At the tail of our robot one bracket has to hold up the cowl's roof and carry the hinge of the service lid.

Datum is midway between two M6 screws, 100 mm apart across the robot, on the deck's top face. They go down into the frame, each through a 10 mm spacer in the plastic deck. The roof's inner face is 139 mm above. Four countersunk M6 screws come down through it, 49 mm aft, at 16 and 44 mm on each side of the middle, and nobody can reach a nut there. The roof's opening ends 11 mm aft of the datum. The cowl's rear wall is 88 mm aft.

Two upright hinge plates, 3 mm thick, with inner faces 65 mm from the middle, will be welded into your part. The lid hangs forward of its hinge. Its weight and a hand on its edge tip the bracket forward with 32 N m. Damp air, 30 pieces a year.

A channel open to the front gives a foot for the deck, a shelf for the roof and free space between them for the hinge. It is one 3 mm strip of 5052-H32, 150 mm wide, cut by laser and folded twice with an inside radius of 4 mm. This alloy takes the bends without cracking and can be welded afterwards.

On its own the upright web would bend easily. The hinge plates touch foot, web and shelf, and turn the channel into a braced box. The width leaves 7 mm outside each plate for its weld.

The deck is plastic, so only the spacers count. About their front edge, 32,000 / 5 / 2 = 3.2 kN pulls on each M6, under a third of its proof load. The foot's bending is to be tested. The web's outer face is 78.5 mm aft, inside the cowl's wall. The shelf has four 8.7 mm holes for pressed-in M6 nuts.

The part in CadQuery (millimetres):

```python
"""Tail stay. x runs aft, y across the robot, z up; the datum between the deck screws is at (1045, 0, 600)."""

import cadquery as cq

SIDES = (1, -1)
CLEAR = {3: 3.4, 4: 4.5, 5: 5.5, 6: 6.6, 8: 9, 10: 10.5}  # ISO 273 clearance holes
DECK_X = 1045
DECK_SCREWS = [(DECK_X, s * 50) for s in SIDES]
WALL = 3
DECK_Z = 600
ROOF_Z = 742
LID_END = 1074
TAIL_SCREWS = [(1094, s * y) for s in SIDES for y in (16, 44)]

CLINCH_HOLE = 8.7
STAY_T, TAIL_WEB = 3, 1122  # TAIL_WEB: middle of the upright web
STAY_TOP = ROOF_Z - WALL
WIDTH = 150
RADIUS = 4  # inside the bends
OUTER = RADIUS + STAY_T
CORNER = 3

FOOT_TIP, TOP_TIP = DECK_X - 14, LID_END + 8
WEB_IN, WEB_OUT = TAIL_WEB - STAY_T / 2, TAIL_WEB + STAY_T / 2

# Bent strip: foot, web and top flange
stay = (
    cq.Workplane("XZ", origin=(0, WIDTH / 2, 0))
    .moveTo(FOOT_TIP, DECK_Z)
    .lineTo(WEB_OUT - OUTER, DECK_Z)
    .tangentArcPoint((OUTER, OUTER))
    .lineTo(WEB_OUT, STAY_TOP - OUTER)
    .tangentArcPoint((-OUTER, OUTER))
    .lineTo(TOP_TIP, STAY_TOP)
    .lineTo(TOP_TIP, STAY_TOP - STAY_T)
    .lineTo(WEB_IN - RADIUS, STAY_TOP - STAY_T)
    .tangentArcPoint((RADIUS, -RADIUS))
    .lineTo(WEB_IN, DECK_Z + STAY_T + RADIUS)
    .tangentArcPoint((-RADIUS, -RADIUS))
    .lineTo(FOOT_TIP, DECK_Z + STAY_T)
    .close()
    .extrude(WIDTH)
)

# Rounded corners at the two free ends
stay = stay.edges("|Z").filter(lambda e: e.Center().x < TOP_TIP + 1).fillet(CORNER)

deck_holes = (
    cq.Workplane("XY", origin=(0, 0, DECK_Z))
    .pushPoints(DECK_SCREWS)
    .circle(CLEAR[6] / 2)
    .extrude(STAY_T)
)
clinch_holes = (
    cq.Workplane("XY", origin=(0, 0, STAY_TOP))
    .pushPoints(TAIL_SCREWS)
    .circle(CLINCH_HOLE / 2)
    .extrude(-STAY_T)
)

result = stay.cut(deck_holes).cut(clinch_holes)
```
